A painting robot's turret has a large service opening at the back. The cover for it must keep clean air in and solvent vapour out.

- The opening has a flat rim 18 mm wide. Its outer edge is 348 mm wide at the foot, with corners of 60 mm. Its sides stand upright to a knee 140 mm above the foot, rounded by 594 mm, then lean in until they touch a round top of 152 mm radius about a point 325 mm above the foot.
- Fourteen M5 threads are spaced evenly along a line 9 mm inside that edge, the first at the middle of the foot.
- A 1 mm rubber gasket lies on the rim.
- A motor's encoder, 76 mm across, stands 38 mm out of the rim's plane, its centre 241 mm above the foot and 49 mm right of the middle, seen from outside. Leave 25 mm behind it for leads.
- Inside pressure: up to 20 mbar.
- Overspray and solvent outside; painters wipe it clean.
- Fitters remove it with hand tools.
- Yearly need: 300.

Depth comes from the encoder: 38 mm plus 25 for leads makes 63. The hood is 70 mm deep inside and 76 outside, with a 6 mm wall.

Pressure is a small load. 20 mbar on about 0.14 m² is 280 N, or 20 N a screw. The fourteen screws, not quite 100 mm apart, are there to press the gasket evenly. They pass through an 8 mm flange that follows the rim's outline, and the dome rises 16 mm inside its edge.

I choose a sand casting in A356. A deep shell with a stiff flange comes out in one piece, and 300 a year pay for a pattern but hardly for a press tool. The dome's sides lean by 3 degrees to leave the sand, and its outer edge is rounded by 30 mm, which also makes it easy to wipe. Only the gasket face is milled, and the holes drilled. Paint protects the outside.

CAD program (FreeCAD, mm):

```python
"""Turret hood. z = 0 is the gasket face and +z points outward; y points up, and y = 0 lies 120 mm below the foot."""

import math
import FreeCAD as App
import Part
from FreeCAD import Vector

DRAFT = 1.5
CLEAR = {3: 3.4, 4: 4.5, 5: 5.5, 6: 6.6, 8: 9, 10: 11, 12: 13.5, 16: 17.5, 20: 22}
SHOULDER_Z = 445
TURRET_HALF = 180
TURRET_R = 158
TURRET_KNEE = 260
HOOD_FOOT = 120
HOOD_INSET = 6
RIM_W = 18
HOOD_H, HOOD_FLANGE, HOOD_WALL = 76, 8, 6


def drilled(shape, points, d, depth):
    return shape.cut([Part.makeCylinder(d / 2, depth, Vector(x, y, 0)) for x, y in points])


def along_rim(rim, count, start):
    """Points at even steps round an outline, the first nearest to start."""
    length = sum(edge.Length for edge in rim)

    def position_at(t):
        s = t * length
        for edge in rim:
            if s <= edge.Length:
                return edge.valueAt(edge.getParameterByLength(s))
            s -= edge.Length
        return rim[-1].valueAt(rim[-1].LastParameter)

    first = min(range(2000), key=lambda k: (position_at(k / 2000) - Vector(*start)).Length) / 2000
    points = [position_at((first + k / count) % 1) for k in range(count)]
    return [(round(p.x, 1), round(p.y, 1)) for p in points]


def turret_outline(inset, foot, corner=12, z=0):
    """The turret from the side: upright flanks, a slight knee, a round top about the shoulder."""
    rise = SHOULDER_Z - TURRET_KNEE
    lean = math.degrees(math.acos(TURRET_R / math.hypot(TURRET_HALF, rise)) - math.atan2(rise, TURRET_HALF))
    half = TURRET_HALF - inset
    knee_r = 600 - inset
    knee_x = half - knee_r
    knee_y = TURRET_KNEE - 600 * math.tan(math.radians(lean / 2))

    def arc(x, y, r, a1, a2):
        return Part.makeCircle(r, Vector(x, y, z), Vector(0, 0, 1), a1, a2)

    arcs = [
        arc(0, SHOULDER_Z, TURRET_R - inset, lean, 180 - lean),
        arc(-knee_x, knee_y, knee_r, 180 - lean, 180),
        arc(corner - half, foot + corner, corner, 180, 270),
        arc(half - corner, foot + corner, corner, 270, 360),
        arc(knee_x, knee_y, knee_r, 0, lean),
    ]
    edges = []
    for i, bend in enumerate(arcs):
        before = arcs[i - 1]
        edges.append(Part.makeLine(before.valueAt(before.LastParameter), bend.valueAt(bend.FirstParameter)))
        edges.append(bend)
    return edges


def hood_outline(inset, z=0):
    return turret_outline(HOOD_INSET + inset, HOOD_FOOT + inset, 60 - inset, z)


def hood_screws():
    return along_rim(hood_outline(RIM_W / 2), 14, (0, 0, 0))


def hood_block(inset, height, taper):
    """The hood outline drawn up to a height, its sides leaning in by taper."""
    top_inset = inset + height * math.tan(math.radians(taper))
    return Part.makeLoft([Part.Wire(hood_outline(inset)), Part.Wire(hood_outline(top_inset, height))], True, True)


def hood_dome(wall):
    dome = hood_block(RIM_W - 2 + wall, HOOD_H - wall, 3)
    top = [e for e in dome.Edges if e.BoundBox.ZMin > HOOD_H - wall - 0.1]
    return dome.makeFillet(30 - wall, top)


def hood_skin():
    skin = hood_block(0, HOOD_FLANGE, DRAFT).fuse(hood_dome(0)).removeSplitter()
    # the foot of the dome, not the outer edge of the flange
    rim = Part.Wire(hood_outline(0, HOOD_FLANGE))
    root = [
        e for e in skin.Edges
        if e.BoundBox.ZMin > HOOD_FLANGE - 0.1 and e.BoundBox.ZMax < HOOD_FLANGE + 0.1
        and e.distToShape(rim)[0] > RIM_W / 2
    ]
    return skin.makeFillet(2.5, root)


hood = hood_skin().cut(hood_dome(HOOD_WALL))
hood = drilled(hood, hood_screws(), CLEAR[5], HOOD_FLANGE)

result = hood
Part.show(result)
```
